The outer half of a running robot's left thigh holds the knee's drive at the hip and one side of the knee bearing, 245 mm below. From the hip axis, with x back, y up and z outward, it meets the inner half at z = 0 (M5 screws at (-25, -84), (-18, -137) and (-8, -192), 6 mm dowels at (-3, -102) and (-3, -164)) and the drive, 110 mm across with an 86 mm nose, at a shoulder at z = 28 with six M4 threads on 98 mm. Inside z = 16.5 a crank sweeps a 52 mm radius and moves a 10 mm rod that swings out behind; a shin tongue 12 mm thick on this side folds 135° on a 21 × 12 mm needle cup, and 1° past straight its lug stops against this half's front wall, at y = -227. A 5 mm lead runs down through the thigh, with M3 clips at (35, -76) and (6, -215), and a 7 mm lead is clipped behind the hip. The drive gives 120 N m and the cup takes 4.3 kN; 300 are needed a year.

The half is a milled 7075-T6 shell, open at the parting face for crank and rod and open outside for the drive.

Its top is a 118 mm round, which leaves 3.5 mm of wall round the drum's 111 mm bore. The drive bolts to a ring 11.5 mm thick, with the screw heads sunk 4.5 mm from inside, where the crank must pass. The room behind it has a radius of 55 mm, 3 mm more than the crank's sweep.

From the hip down, the half thins from 45 mm to 25 mm at the knee. There a cheek 12.5 mm thick at the axis takes the needle cup, in a seat bored 0.04 mm under size because a drawn cup gets its shape from its seat. The slant leaves 11.4 mm at the cup's lower edge, where the closed end stands about 0.7 mm proud; the needles stay backed all round. In front of the cup, the wall ends in a flat at y = -227 that stops the shin's lug.

The back is cut open where the rod swings out. Pillars of 14 mm carry the screws and dowels across the hollow. Two slots of 10 × 38 mm let the 5 mm lead in and out.

The part in CadQuery (millimetres):

```python
"""Left outer thigh."""

import math
import cadquery as cq

PITCH = {2: 0.4, 2.5: 0.45, 3: 0.5, 4: 0.7, 5: 0.8, 6: 1.0}
CORE = {2: 1.6, 2.5: 2.05, 3: 2.5, 4: 3.3, 5: 4.2, 6: 5.0}
CLEAR = {2: 2.4, 2.5: 2.9, 3: 3.4, 4: 4.5, 5: 5.5, 6: 6.6}
SINK = {2: 4.6, 2.5: 5.5, 3: 6.5, 4: 8, 5: 10, 6: 11}
LEAD = 0.5  # lead-in chamfer
LARGE_D, LARGE_NOSE, LARGE_SHOULDER = 110, 86, -14
LARGE_MOUNT = (98, 6, 4)  # bolt circle, count, thread
RING_FACE = -2.5  # face of the ring that a drive is screwed to
THIGH = 245
HIP_R, KNEE_R, THIGH_WALL = 59, 26, 4
THIGH_OUT = 45
KNEE_HALF = 25
THIGH_FRONT, THIGH_BACK, THIGH_HOLLOW = (-115, -48, -62), (-14, -96, 60), (86, -180, -60)  # circles of the outline
THIGH_WAIST = (78, -52, -32)
TAPER_Y, THIGH_BEVEL = -62, 8
THIGH_SCREWS, THIGH_DOWELS, PILLAR = ((-25, -84), (-18, -137), (-8, -192)), ((-3, -102), (-3, -164)), 14
THIGH_PIN, THIGH_PIN_DEPTH = (6, 16), 9  # the dowels between the halves
CABLE_SLOTS, CABLE_SLOT_L, CABLE_SLOT_W = ((13, -90), (8.5, -186)), 28, 10  # the ankle's lead runs inside the thigh
KNEE_OUT = 14
TONGUE = 12
TONGUE_R = 18
SIDE_GAP = 0.5
KNEE_ROD_T = 10
KNEE_CUP = (15, 21, 12)
KNEE_CUP_SEAT = KNEE_CUP[1] - 0.04  # R7: a drawn cup takes its size and its hold from its seat in the aluminium
ROD_SLOT_Y = -26  # from here down the knee rod stands out of the thigh's back
CLIP_FOOT = 1
CLIP_M = 3
CLIP_THREAD = 5.75
FORK_Z = TONGUE + SIDE_GAP


def drill(plane, points, d, depth):
    return cq.Workplane(plane).pushPoints(points).circle(d / 2).extrude(depth)


def tap(plane, points, m, depth):
    core_depth = depth + math.copysign(2 * PITCH[m], depth)
    return drill(plane, points, m, depth).union(drill(plane, points, CORE[m], core_depth))


def lead_in(at, d, up, size=LEAD):
    return cq.Workplane(obj=cq.Solid.makeCone(d / 2 + size, d / 2 - 0.2, size + 0.2, cq.Vector(*at), cq.Vector(0, 0, up)))


def post(points, d, z0, z1):
    return cq.Workplane("XY", origin=(0, 0, z0)).pushPoints(points).circle(d / 2).extrude(z1 - z0)


def facet(a, b, c):
    """What lies beyond the plane through three points, toward +z."""
    normal = (cq.Vector(*b) - cq.Vector(*a)).cross(cq.Vector(*c) - cq.Vector(*a))
    normal = normal * math.copysign(1, normal.z)
    return cq.Workplane(cq.Plane(origin=a, normal=normal)).rect(1000, 1000).extrude(200)


def belt(*circles):
    """The outline that runs anticlockwise round circles (x, y, r); a negative r is a hollow, and 0 a corner."""
    normals = [
        math.atan2(b[1] - a[1], b[0] - a[0]) - math.acos((a[2] - b[2]) / math.dist(a[:2], b[:2]))
        for a, b in zip(circles, circles[1:] + circles[:1])
    ]

    def at(c, t):
        return (c[0] + c[2] * math.cos(t), c[1] + c[2] * math.sin(t))

    outline = cq.Workplane("XY").moveTo(*at(circles[0], normals[-1]))
    for k, c in enumerate(circles):
        start, end = normals[k - 1], normals[k]
        sweep = math.copysign((end - start) * math.copysign(1, c[2]) % math.tau, c[2])
        if c[2] and 1e-6 < abs(sweep) < math.tau - 1e-6:
            outline = outline.threePointArc(at(c, start + sweep / 2), at(c, end))
        outline = outline.lineTo(*at(circles[(k + 1) % len(circles)], end))
    return outline.close()


def less(circle, wall=THIGH_WALL):
    return (*circle[:2], circle[2] - wall)


def on_flank(r, hollow, z, along):
    """The place of a hole in the straight flank from a round end to a hollow (x, y, -r), so far along it; anticlockwise counts up."""
    x, y, radius = hollow
    angle = math.atan2(y, x) - math.copysign(math.acos((r - radius) / math.hypot(x, y)), along)
    return cq.Location((0, 0, 0), (0, 0, 1), math.degrees(angle)) * cq.Location((r, along, z), (0, 1, 0), 90)


def on_slant(x, y, a, b):
    """The place of a hole square to the face that runs through a and b, both (y, z)."""
    slope = (b[1] - a[1]) / (b[0] - a[0])
    return cq.Location((x, y, a[1] + slope * (y - a[0])), (1, 0, 0), math.degrees(math.atan(slope)))


THIGH_TAPER = ((TAPER_Y, THIGH_OUT), (-THIGH, KNEE_HALF))
CLIP_SEATS = {
    "thigh rim": on_flank(HIP_R, THIGH_WAIST, 25, -6),
    "upper thigh": on_slant(35, -76, *THIGH_TAPER),
    "lower thigh": on_slant(6, -215, *THIGH_TAPER),
}


def hollow_thigh(half, drum, limb, deep):
    """The rooms of a thigh half: for the crank, for the rod, and the fork of the knee with its bearing seat. Depths count from the parting."""
    room = belt(
        less((0, 0, HIP_R)), less(THIGH_FRONT), (-14, 40 - THIGH, 11), (10, 40 - THIGH, 11),
        less(THIGH_HOLLOW), less(THIGH_BACK), less(THIGH_WAIST, 3),
    )
    limb_room = belt(
        (-35, -70, 8), (-13.5, 40 - THIGH, 10), (9.5, 40 - THIGH, 10), less(THIGH_HOLLOW, 6),
        (24, -112, 10), (27, -72, 8), (0, 0, -HIP_R - 6),
    )
    deep_room = belt((-34, -71.5, 8), (-28, -114, 8), (20, -114, 8), (24, -74, 8), (0, 0, -HIP_R - 7))
    fork = belt(
        (-40, TONGUE_R - THIGH, 0), (-40, -THIGH - 40, 0), (70, -THIGH - 40, 0), (70, -96, 0),
        (24, -102, 6), (10, 36 - THIGH, 0), (-14, 36 - THIGH, 0), (-14, TONGUE_R - THIGH, 0),
    )
    rod_slot = cq.Workplane("XY", origin=(20, -110, 0)).rect(50, ROD_SLOT_Y + 110, centered=False)
    half = (
        half.cut(room.extrude(drum))
        .cut(limb_room.extrude(limb))
        .cut(deep_room.extrude(deep))
        .cut(fork.extrude(FORK_Z))
        .cut(rod_slot.extrude(KNEE_ROD_T / 2 + 1))
    )
    half = half.union(post(THIGH_SCREWS[1:] + THIGH_DOWELS[1:], PILLAR, 0, limb))
    half = half.union(post([THIGH_SCREWS[0], THIGH_DOWELS[0]], PILLAR, 0, deep))
    return (
        half.cut(post([(0, -THIGH)], KNEE_CUP_SEAT, FORK_Z, FORK_Z + KNEE_HALF))
        .cut(lead_in((0, -THIGH, FORK_Z), KNEE_CUP_SEAT, 1))
    )


def drive_seat(half):
    """The bore and the counterbored holes by which a link holds the drive that lies at that place."""
    face, shoulder = KNEE_OUT - RING_FACE, KNEE_OUT - LARGE_SHOULDER
    d, count, m = LARGE_MOUNT
    holes = cq.Workplane("XY", origin=(0, 0, face)).polarArray(d / 2, 180 / count, 360, count)
    return (
        half.cut(post([(0, 0)], LARGE_NOSE, face, shoulder))
        .cut(lead_in((0, 0, shoulder), LARGE_NOSE, -1))
        .cut(holes.circle(SINK[m] / 2).extrude(m + 0.5))
        .cut(holes.circle(CLEAR[m] / 2).extrude(shoulder - face))
    )


def make_left_outer_thigh():
    knee, top = (0, -THIGH, KNEE_HALF), THIGH_OUT
    half = belt((0, 0, HIP_R), THIGH_FRONT, (0, -THIGH, KNEE_R), THIGH_HOLLOW, THIGH_BACK, THIGH_WAIST).extrude(top)
    half = (
        half.cut(facet((0, TAPER_Y, top), (10, TAPER_Y, top), knee))
        .cut(facet((-53, TAPER_Y + 2, top), (-KNEE_R, -THIGH, KNEE_HALF - THIGH_BEVEL), (THIGH_BEVEL - KNEE_R, -THIGH, KNEE_HALF)))
        .cut(facet((47, TAPER_Y + 14, top), (KNEE_R, -THIGH, KNEE_HALF - THIGH_BEVEL), (KNEE_R - THIGH_BEVEL, -THIGH, KNEE_HALF)))
    )
    half = hollow_thigh(half, KNEE_OUT - RING_FACE, 24, 34)
    half = (
        half.cut(post([(0, 0)], LARGE_D + 1, KNEE_OUT - LARGE_SHOULDER, top))
        .cut(lead_in((0, 0, top), LARGE_D + 1, -1))
    )
    half = drive_seat(half)
    half = half.cut(
        cq.Workplane("XY").pushPoints(CABLE_SLOTS).slot2D(CABLE_SLOT_L + CABLE_SLOT_W, CABLE_SLOT_W, 90).extrude(top)
    )
    half = half.cut(drill("XY", THIGH_DOWELS, THIGH_PIN[0], THIGH_PIN_DEPTH))
    half = half.cut(tap("XY", THIGH_SCREWS, 5, 12))
    for place in CLIP_SEATS.values():
        foot = cq.Plane(place * cq.Location((0, 0, CLIP_FOOT)))
        half = half.cut(tap(foot, [(0, 0)], CLIP_M, -(CLIP_FOOT + CLIP_THREAD)))
    return half


result = make_left_outer_thigh()
```
